Inside an air shower's hollow side wall, a level partition parts the blower's room from the filter's air spaces above.

Datum: x outward from the passage face, y from mid-booth, z from the floor.

- Underside at z 570. The outer wall's inner face is at x 249.
- Hollow 1 mm columns, bent at an inside radius of 3, stand at both ends. Inside, each is open from x 1 to 248 and from y 434 to 499. Their wall laps begin at y 480. Their front lips lie at x 25 and leave an opening 800 wide.
- A panel seal crosses that opening in the lips' plane, from z 593.5 to 603.5.
- The blower's outlet, x 98 to 208 and y -161 to -73, presses a foam gasket 15 wide against the underside.
- A 25 mm conduit passes at x 45, y 465.
- M5 test points, reached from below: x 48 (filtered air) and x 150 (unfiltered), y -330.
- Pressure difference up to 750 Pa.
- Filtered air touches it.
- 300 a year.

Air must not get round this partition, and the easiest way round is up the hollow columns. The sheet therefore runs on as a flat tongue into each column and fills it to within 0.2 mm at the jamb and the lap. Sealant can close a gap of that size. Six wider openings stay at the bends: about 2 x 1.2 mm at each front bend relief, up to 2 x 4 mm at each rear one, and 1.9 mm across where each column's step is bent. These must be filled with sealant too.

The front edge is folded up 55 mm in the plane of the columns' lips. This flange is 799.6 mm wide, fills the opening and gives the panel seal a flat face. The rear edge is folded up 20 mm, to be spot-welded to the outer wall between the columns' laps.

The outlet hole is 110 x 88 mm, the same as the blower's mouth, so the gasket has flat sheet all round. Two 6.4 mm holes take M5 clinch nuts for the test points, and a 25.2 mm hole passes the conduit.

The air's load is about 750 x 0.224 x 1.0 = 170 N, spread over 1.2 mm sheet that both folds stiffen.

It is laser-cut and folded from 304 and passivated after welding, since filtered air passes over it.

CAD program (OpenSCAD, mm):

```openscad
// Fan deck. Its underside lies on z = 0, which is 570 over the floor; x and y are the brief's.

$fn = 96;

WIDTH = 1300;
DEPTH = 1000;
PASSAGE = 800;
SKIN = 1;
PLATE = 1.2;
LONG_R = 3;  // inside radius of the columns' bends, which the tongues' corners follow
SEAM = 0.2;  // gap at a welded edge
CLINCH_HOLE = 6.4;  // M5
CABINET_W = (WIDTH - PASSAGE) / 2;
BACK = CABINET_W - SKIN;  // inside of the outer wall
INNER_Y = DEPTH / 2 - SKIN;  // ends of the partitions
// the step that the wall panels lie in
REBATE = 25;
REBATE_Y = 433;
OPENING_Y = 400;
TAB = 20;  // welding flanges
LAP_Y = DEPTH / 2 - TAB;
DECK_FLANGE = 55;
CONDUIT_AT = [45, 465];
CONDUIT_D = 25;
TEST_PORTS = [for (x = [48, 150]) [x, -330]];  // M5, under the fan deck, after and before the filter: its pressure drop and the test aerosol are measured here
FAN_X = 208;
SCROLL_W = 110;
SCROLL_R = 161;
TONGUE_X = 73;

// A pad or notch between two corners.
module block(x0, x1, y0, y1, z0, z1) {
    translate([x0, y0, z0])
        cube([x1 - x0, y1 - y0, z1 - z0]);
}

// Cutters for holes, reach to each side of the points.
module holes(d, points, reach = 5) {
    for (p = points)
        translate(p)
            cylinder(d = d, h = 2 * reach, center = true);
}

module rectangle(x0, x1, y0, y1) {
    translate([x0, y0])
        square([x1 - x0, y1 - y0]);
}

// Outline of a flat piece with rounded corners.
module slab(length, width, r) {
    offset(r = r)
        square([length - 2 * r, width - 2 * r], center = true);
}

// Space between the flanges, inset from the outside of the sheet.
module trough(inset) {
    bend = 2 * PLATE;
    hull() {
        for (x = [REBATE + bend, BACK - bend])
            translate([x, bend])
                circle(r = bend - inset);
        rectangle(REBATE + inset, BACK - inset, bend, DECK_FLANGE + inset);
    }
}

// Section of the folded sheet: a high front flange and a low back one.
module folded() {
    difference() {
        trough(0);
        trough(PLATE);
        rectangle(REBATE + 10, CABINET_W, TAB, DECK_FLANGE + 1);
    }
}

// Outline of the flat tongue that fills each column. The front flange ends at front_y, and its bend at front_x.
module tongue(front_y, front_x) {
    back_y = LAP_Y - SEAM;
    jamb_y = REBATE_Y + SKIN + SEAM;
    gap = SKIN + SEAM;

    // the step between these two is the bend relief
    rectangle(front_x + PLATE / 2, BACK - 2.5 * PLATE, front_y - PLATE, INNER_Y - LONG_R);
    rectangle(REBATE + gap, BACK - 2.5 * PLATE, front_y + PLATE, INNER_Y - LONG_R);

    for (p = [[gap + BACK / 3, jamb_y], [2 * BACK / 3 - gap, back_y + PLATE]])
        translate([p[0], (p[1] + INNER_Y) / 2])
            slab(2 * BACK / 3, INNER_Y - p[1], LONG_R);
}

// Crosses a cabinet, with a front flange for the panels' seal.
module partition() {
    front_y = OPENING_Y - SEAM;
    back_y = LAP_Y - SEAM;

    difference() {
        union() {
            difference() {
                rotate([90, 0, 0])
                    linear_extrude(2 * (INNER_Y - PLATE), center = true)
                        folded();
                for (m = [0, 1])
                    mirror([0, m, 0]) {
                        block(-1, REBATE + 10, front_y, DEPTH, -1, 100);
                        block(BACK - 10, CABINET_W, back_y, DEPTH, -1, 100);
                    }
            }
            for (m = [0, 1])
                mirror([0, m, 0])
                    linear_extrude(PLATE)
                        tongue(front_y, REBATE + 2 * PLATE);
        }
        holes(CONDUIT_D + SEAM, [CONDUIT_AT]);
    }
}

difference() {
    partition();
    block(FAN_X - SCROLL_W, FAN_X, -SCROLL_R, -TONGUE_X, -1, 5);  // the blower's outlet
    holes(CLINCH_HOLE, TEST_PORTS);
}
```
